This cover closes the rear of a pool robot's body between its two sides, under a lift-out canister. Datum: the floor under the robot's centre; x right, y rear, z up.

- Bay: 338.6 mm wide up to z = 100, narrowing to 290 at z = 131 and above.
- Four 4.2 mm thread-forming screws come from below: at x ±120, y 119 from a deck at z = 94.5, and at x ±72, y 120 from towers at z = 118.
- Roller: 90 mm across, axis at y 144, z 45.
- Canister: 253 mm across, on the z axis; stay under z = 141.
- Water duct: 103 mm wide, rear face at y 156.5, rising through the cover.
- An 8 mm cable leaves at x = -96, z about 100 to 106.
- A float pulling up with about 1.3 N sits on two upright pegs at x -131, y 96 and 114, tips at z 140 and 128; they taper from about 4.5 mm across at the cover to 4 mm at the tip.
- It must come off rearward with duct and cable in place.
- Sun and chlorinated water; 20,000 a year.

The cover carries almost no load, but it has to fit round roller, canister, duct and cable, and come off past the last two. I mould it in ASA, which stands the sun, with a 2.5 mm wall.

The wall slopes from y = 166 at its foot to y = 140 at the top, so the core draws straight down and forms the back and the four screw bosses together. The side edges keep 0.6 mm to the bay low down and lean 3 degrees, because the mould's halves shut on each other there.

An arch of 46.5 mm radius clears the roller by 1.5 mm. The top shelf is cut to a radius of 131 mm round the canister. The duct's window is open to the front and the cable's notch to the bottom, so the cover slides off rearward. The window meets the slope at a shallow angle, and its lower edge is rounded by 0.6 mm to avoid a feather edge. Both float pegs stand upright and draw with the rest.

CAD program (CadQuery, mm):

```python
"""Rear cover."""

import math
import cadquery as cq

WALL, DRAFT, FINE_DRAFT = 2.5, 1, 0.6
SHUT_OFF = 3  # the lean of an edge along which the halves of a mould shut on each other
SIDES = (1, -1)  # right, left
PILOT_D, BOSS_D = 3.3, 8.2
PITCH, AXLE_Z = 144, 45
ROLLER_R = 45
DECK_Z = 94.5
APRON_SCREWS = [(120, 119, DECK_Z), (72, 120, 118)]  # x, y from the middle, height of the seat
CABLE_X = -96
DUCT_X = 51.5
DUCT_REAR = 156.5
DUCT_CORNER = 10
COVER_X = 169.3
SEAM_GAP = 0.3
OPENING = [(COVER_X, 0), (COVER_X, 100), (145, 131), (145, 192)]  # half of the bay between the sides: x, z
APRON_Z, SHELF_Z, WELL_R, ROLLER_ROOM = 86, 140, 131, 2 * ROLLER_R + 3
APRON_FOOT = [(0, 166), (40, 163.5), (80, 157), (112, 149.5), (135, 143.5), (155, 140), (175, 138)]
APRON_TOP = [(0, 140), (40, 134.5), (80, 118), (107, 98), (128, 81), (150, 74), (175, 72.5)]
POD_PEGS = [(-131, 96, SHELF_Z), (-131, 114, 128)]


def mirrored(half):
    """A whole outline from its half at +x."""
    return [*half, *((-x, y) for x, y in half[::-1] if x)]


def lean(height, draft=FINE_DRAFT):
    return abs(height) * math.tan(math.radians(draft))


def post(d, at, height, draft=FINE_DRAFT):
    """A round boss, d across at its root; it hangs down if height is negative."""
    return cq.Workplane(obj=cq.Solid.makeCone(
        d / 2, d / 2 - lean(height, draft), abs(height), cq.Vector(*at), cq.Vector(0, 0, height)))


def depth_to(body, x, y, z):
    """How far it is from a point straight up to where it leaves the solid."""
    line = cq.Edge.makeLine(cq.Vector(x, y, z), cq.Vector(x, y, z + 100))
    return max(v.Z for v in line.intersect(body.val()).Vertices()) - z


def apron_body(t):
    """The rear cover as a solid, t inside its skin."""
    sections = []
    for edge, z, back in ((APRON_FOOT, APRON_Z - 0.4 * t, 0.88 * t), (APRON_TOP, SHELF_Z - t, 0.55 * t)):
        points = [(x, y - back * (1 + x / 700)) for x, y in edge]
        points = [*((-x, y) for x, y in points[:0:-1]), *points]
        sections.append(
            cq.Workplane("XY", origin=(0, 0, z))
            .spline(points, parameters=list(range(len(points))))
            .lineTo(points[-1][0], 20)
            .lineTo(points[0][0], 20)
            .close()
            .val()
        )
    return cq.Workplane(obj=cq.Solid.makeLoft(sections, True))


def apron_outline():
    """The cover from the front: it fills the bay between the body's two sides. Its upright edges lean, as the mould's halves shut there."""
    side, (_, knee), (waist, neck) = COVER_X - SEAM_GAP, *OPENING[1:3]
    return mirrored([(side, APRON_Z - 2), (side - lean(knee - APRON_Z + 2, SHUT_OFF), knee), (waist - 0.5, neck - 0.2),
                     (waist - 0.5 - lean(SHELF_Z + 2 - neck, SHUT_OFF), SHELF_Z + 2)])


def apron_shell():
    shell = (
        apron_body(0)
        .cut(apron_body(WALL))
        .intersect(cq.Workplane("XZ", origin=(0, 40, 0)).polyline(apron_outline()).close().extrude(-150))
        .cut(cq.Workplane("XY", origin=(0, 0, SHELF_Z + 1)).circle(WELL_R).extrude(-10))
        .cut(cq.Workplane("YZ", origin=(-180, PITCH, AXLE_Z)).circle(ROLLER_ROOM / 2).extrude(360))
    )
    inside, middle = apron_body(WALL), apron_body(WALL / 2)
    for x, y, z in APRON_SCREWS:
        for s in SIDES:
            length = depth_to(inside, s * x, y, z)
            boss = post(BOSS_D + 0.5, (s * x, y, z + length + 8), -length - 8)
            shell = shell.union(boss.intersect(middle)).cut(post(PILOT_D, (s * x, y, z), length - 0.5))
    return shell


def window(sketch, x, y, z, depth):
    """A cutter that goes down from z and narrows by the draft as it goes."""
    return (
        cq.Workplane("XY", origin=(x, y, 0))
        .placeSketch(sketch)
        .extrude(depth, taper=DRAFT)
        .mirror("XY")
        .translate((0, 0, z))
    )


# A window for the duct and a notch for the cable, both open so that the cover slides off to the rear
play, front = 2.2, 100
rear = DUCT_REAR + play
duct_plan = cq.Sketch().rect(2 * (DUCT_X + play), rear - front).vertices(">Y").fillet(DUCT_CORNER + play)
cable_plan = cq.Sketch().rect(13, 40).vertices().fillet(4)

cover = (
    apron_shell()
    .cut(window(duct_plan, 0, (front + rear) / 2, SHELF_Z + 2, SHELF_Z - APRON_Z - 2))
    .cut(window(cable_plan, CABLE_X, 150, SHELF_Z, SHELF_Z - APRON_Z + 1))
)

# The duct's window meets the sloping wall at a shallow angle, so its lower edge is rounded
cover = (
    cover.edges()
    .filter(lambda edge: abs(edge.Center().x) < DUCT_X - DUCT_CORNER)
    .sort(lambda edge: edge.Center().z)[-1]
    .fillet(0.6)
)

# The two pegs that the rear float is glued on
for x, y, z in POD_PEGS:
    cover = cover.union(post(5, (x, y, z - 28), 28, DRAFT).cut(apron_body(WALL / 2)))

result = cover
```
